Design the sliding bolt that locks the tilt of a prosthetic hand's wrist and frees it when pressed. Heights are from the middle of the hand's yoke, along the bolt's axis.

- Yoke: 4 mm bore from -8 to 8.95 mm; below it a 2.6 mm hole through to -8.95 mm.
- Fixed ear: from 9 to 13 mm, with three 4 mm seats joined by a 2.5 mm wide slot. At rest the bolt fills a seat; pressed, the hand swings and the bolt passes along the slot.
- Return spring in the bore: 3.8 mm outside, 0.5 mm wire, 13 mm long at rest on the bore's floor; 8.5 N, rising to 15.5 N.
- Push cap: its flat underside, 9.9 mm across, rests at 19.2 mm, its centre 4.6 mm beside the bolt's axis. Its stroke is 4.6 mm, and the bolt must end it.
- A 1.9 mm retaining clip under the yoke limits the return.
- Load across the bolt, between yoke and ear: 1.1 kN.
- Damp surroundings; 12 a year.

Everything this bolt does happens along one axis, so it is a plain turned piece. Tempered stainless 420, 600 MPa, suits the load and the damp.

The locking length is 3.95 mm thick and runs from 5 to 13 mm, through the whole ear. Sheared between yoke and ear it sees 1100 N / 12.3 mm² = 90 MPa. Bending matters more: 1100 N acting 2 mm from the joint face gives about 360 MPa.

Above it lies a 2.3 mm waist, 4.6 mm long. Pressed home, the waist fills the ear's thickness and passes the 2.5 mm slot. The 5 mm head then lands on the ear and ends the stroke. Its width also reaches under the cap, which stands off the axis.

Below 5 mm the bolt steps down to a 2.5 mm tail. The step seats the spring, the tail guides it, and a groove at the end takes the clip under the yoke.

The part in OpenSCAD (millimetres):

```openscad
// Lock button. Pressed in, its waist lies in the ear's slot and the wrist is free.

$fn = 96;

RUN = 0.05;  // running clearance of machined fits
EDGE = 0.3;  // lead-in chamfer
YOKE_HALF = 8.95;
NECK_EAR_OUT = 13;
LOCK_D = 4;
LOCK_WAIST = 2.3;
LOCK_TAIL = 2.5;
LOCK_PUSH = 4.6;
LOCK_FOOT = 5;
STEM_D = 5;
STEM_TOP = 19.2;

// The half section (radius, z) of the button.
module lock_profile() {
    tail = LOCK_TAIL / 2;
    bolt = (LOCK_D - RUN) / 2;
    waist = LOCK_WAIST / 2;
    stem = STEM_D / 2;
    clip = -YOKE_HALF;

    polygon([
        [0, clip - 1.8],
        [tail - EDGE, clip - 1.8],
        [tail, clip - 1.5],
        [tail, clip - 0.5],
        [0.95, clip - 0.5],
        [0.95, clip + RUN],
        [tail, clip + RUN],
        [tail, LOCK_FOOT],
        [bolt, LOCK_FOOT],
        [bolt, NECK_EAR_OUT],
        [waist, NECK_EAR_OUT],
        [waist, NECK_EAR_OUT + LOCK_PUSH],
        [stem, NECK_EAR_OUT + LOCK_PUSH],
        [stem, STEM_TOP - 0.8],
        [stem - 0.8, STEM_TOP],
        [0, STEM_TOP]
    ]);
}

rotate_extrude() lock_profile();
```
